At its nose the boom opens into a fork that holds the elbow pin. Each side of that fork needs reinforcing on the outside. Datum: pin axis, x back along the boom, y up.

- The wall there is already 27 mm of S355: an inner layer of 12 mm that reaches 130 mm ahead of the pin, and an outer one of 15 mm, rounded to a 100 mm radius about the pin. A boss 170 mm in diameter passes through it.
- The boom's top plate ends at x = 360 and its bottom plate at x = 380. Ahead of them the wall stands alone.
- At those places the wall's outer layer runs from about y = 18 to y = 272.
- The pin loads each side with up to an estimated 250 kN, mostly along the boom, with shocks from hammering.
- The boss stands 32 mm out of the present wall, and its ring seam needs some 20 mm of that.

Two per boom, 80 a year.

The wall needs help only where it has no top and bottom plates, so the doubler starts round the boss and ends level with them, at (360, 235) and (380, 65). Its front follows the outer layer's 100 mm radius, and its straight edges run back from there as tangents.

I add 8 mm of S355. Just behind the boss, across 200 mm of depth, 250 kN pulls with 46 MPa in 27 mm and 36 MPa in 35 mm. Bending is worse: the pull runs along y = 0, and by x = 360 the wall's middle lies 145 mm above it. Those 36 kNm add 125 MPa to 36 MPa of pull at the wall's lower edge, 161 MPa in all. The doubler ends just there and has taken up hardly any load yet, so the 161 MPa stands, against a yield of 355 MPa. It relieves the wall only further forward, where the lever is shorter. Its rear seam lies across the pull at that worst place, and the yield says nothing of fatigue from the hammering. That is still to be checked; if the seam fails the check, the doubler must run on back past the ends of the top and bottom plates. It also gives the boss one more plate to bear on, through a hole cut 0.35 mm over its diameter.

At the rear corners it stays 37 mm inside the layer below at the top, and 47 mm at the bottom. There is room there for a fillet weld that does not run onto the lower plate's own seam.

Round the front there is none. From above the pin, round the eye and back underneath to about x = 190, the doubler's edge lies flush with the layer below or less than 8 mm inside it, so a square edge could not be fillet welded there. The doubler therefore has a 6 mm bevel at 45° on the face against the wall, and is welded full from the edge. The bevel runs on along both long edges to the rear corners, so that it is one cut; the rear edge stays square for its fillet weld. Round the eye almost 9 mm of plate still lies on the wall between the bevel and the boss's hole.

The shape is flat and has no machined faces, so it is simply profile cut and then bevelled. The same blank serves both sides, turned over, but the bevel must be cut on one face for the near side and on the other for the far side. The model below is the near one; the far one is its mirror image. Each boom takes one of each, so 40 of each are made a year.

The part in build123d (millimetres):

```python
"""Nose doubler. Here x runs forward from the boom's foot, so the pin axis stands at x = 4900, y = 0; y is up, and z points to the far side.
This is the near one, with the wall against its face at z = t; the far one is its mirror image."""

import math
from collections import defaultdict, namedtuple
from build123d import *

EDGE = 1  # lead-in on bores and shaft ends
WELD_GAP = 0.35  # a cut hole over the boss that is welded into it; seams are MAG fillet welds unless a groove is drawn
BOOM_LENGTH = 4900
Pivot = namedtuple("Pivot", "seat bush boss fork")
PIVOT = {80: Pivot(95, 80, 160, 170), 70: Pivot(85, 70, 130, 150)}
BOOM_EYE_R = 100
NOSE_DOUBLER, NOSE_DOUBLER_T = [(4540, 235), (4520, 65)], 8
NOSE_BEVEL = 6  # at 45 degrees, on the face against the wall: round the eye there is no ledge for a fillet weld
UP = (0, 0, 1)
ON_FACE = (Align.CENTER, Align.CENTER, Align.MIN)
TWIST_DRILL = 25


def polar(r, angle, centre=(0, 0)):
    return centre[0] + r * math.cos(math.radians(angle)), centre[1] + r * math.sin(math.radians(angle))


def heading(a, b):
    return math.degrees(math.atan2(b[1] - a[1], b[0] - a[0]))


def belt(posts, closed=True):
    """Lines and arcs round posts: (x, y) is a corner, (x, y, r) a circle that is passed turning left, or right if r < 0."""
    posts = [(*p, 0)[:3] for p in posts]
    runs = []
    for a, b in zip(posts, posts[1:] + posts[:closed]):
        way = heading(a, b) - math.degrees(math.asin((b[2] - a[2]) / math.dist(a[:2], b[:2])))
        runs.append((polar(a[2], way - 90, a), polar(b[2], way - 90, b), way))
    edges = []
    for k, (start, end, way) in enumerate(runs):
        edges.append((start, end))
        post = posts[(k + 1) % len(posts)]
        if post[2] and (closed or k + 1 < len(runs)):
            next_start, _, next_way = runs[(k + 1) % len(runs)]
            turn = (next_way - way) % 360 - 360 * (post[2] < 0)
            edges.append((end, polar(post[2], way + turn / 2 - 90, post), next_start))
    return edges


def draw(edges):
    """A sketch bounded by lines (two points) and arcs (three)."""
    with BuildSketch() as sketch:
        add(Face(Wire([Edge.make_line(*edge) if len(edge) == 2 else Edge.make_three_point_arc(*edge) for edge in edges])))
    return sketch.sketch


def outline(posts):
    return draw(belt(posts))


def disc(d, at=(0, 0)):
    with BuildSketch() as sketch:
        with Locations(at):
            Circle(d / 2)
    return sketch.sketch


def drill(holes):
    """Cuts holes in the part being built; a blind one ends in the drill's point, or flat if it is too wide for a twist drill."""
    patterns = defaultdict(list)
    for hole in holes:
        patterns[hole[2:]].append(Plane(hole.at, z_dir=hole.along))
    for (d, depth, blind, pitch, thread), mouths in patterns.items():
        r = (d - pitch) / 2
        wall = [(d / 2, 0), (d / 2, depth)] if thread in (0, depth) else [(d / 2, 0), (d / 2, thread), (r, thread), (r, depth)]
        section = Plane.XZ * outline([(0, 0), *wall, (0, depth + (blind and 2 * r <= TWIST_DRILL) * r / math.tan(math.radians(59)))]).face()
        with Locations(*mouths):
            add(Solid.revolve(section, 360, Axis.Z), mode=Mode.SUBTRACT)


def ring_about_z(points, mode=Mode.ADD, roots=()):
    """Revolves a section of (r, z) in the part being built; roots are (corner, radius)."""
    points = [p for k, p in enumerate(points) if p[0] or points[k - 1][0] or points[(k + 1) % len(points)][0]]
    with BuildSketch(Plane.XZ) as section:
        Polygon(*points, align=None)
        for corner, radius in roots:
            fillet(section.vertices().sort_by_distance(corner)[0], radius)
    revolve(section.sketch, axis=Axis.Z, mode=mode)


def finished(builder, **features):
    """The built part, with the features that its maker needs to know."""
    part = builder.part
    part.features = {"holes": (), **features}
    return part


def cut_bevels(bevels):
    """Cuts weld bevels in the part being built."""
    for a, b, face, angle, depth in bevels:
        run, high = (b - a).normalized(), depth + EDGE
        with BuildSketch(Plane((a + b) / 2, x_dir=face.cross(run), z_dir=run)) as groove:
            Polygon((-EDGE, 0), (0, 0), (high * math.tan(math.radians(angle)), high), (-EDGE, high), align=None)
        extrude(groove.sketch, amount=(b - a).length / 2 + 2 * depth, both=True, mode=Mode.SUBTRACT)


def boss_hole(d, at):
    return disc(d + WELD_GAP, at)


shape = outline([(BOOM_LENGTH, 0, BOOM_EYE_R), *NOSE_DOUBLER])
t = NOSE_DOUBLER_T
windows = [boss_hole(PIVOT[80].fork, (BOOM_LENGTH, 0))]
bores = ()
holes = ()
seat = None
bevels = ()

with BuildPart() as piece:
    extrude(shape, amount=t, dir=UP)
    chamfer(piece.edges().group_by(Axis.Z)[-1].sort_by(Axis.X)[1:], NOSE_BEVEL)  # all but the rear edge
    cut_bevels(bevels)
    if windows:
        extrude([window.face() for window in windows], amount=t, dir=UP, mode=Mode.SUBTRACT)
    if seat:
        ring_about_z(seat, Mode.SUBTRACT)
    for x, y, d in bores:
        with Locations((x, y, 0)):
            Cylinder(d / 2, t, align=ON_FACE, mode=Mode.SUBTRACT)
            Cone(d / 2 + EDGE, d / 2, EDGE, align=ON_FACE, mode=Mode.SUBTRACT)
        with Locations((x, y, t - EDGE)):
            Cone(d / 2, d / 2 + EDGE, EDGE, align=ON_FACE, mode=Mode.SUBTRACT)
    drill(holes)

result = finished(piece, shape=shape, t=t, windows=windows, bores=bores, holes=holes, bevels=bevels)
```
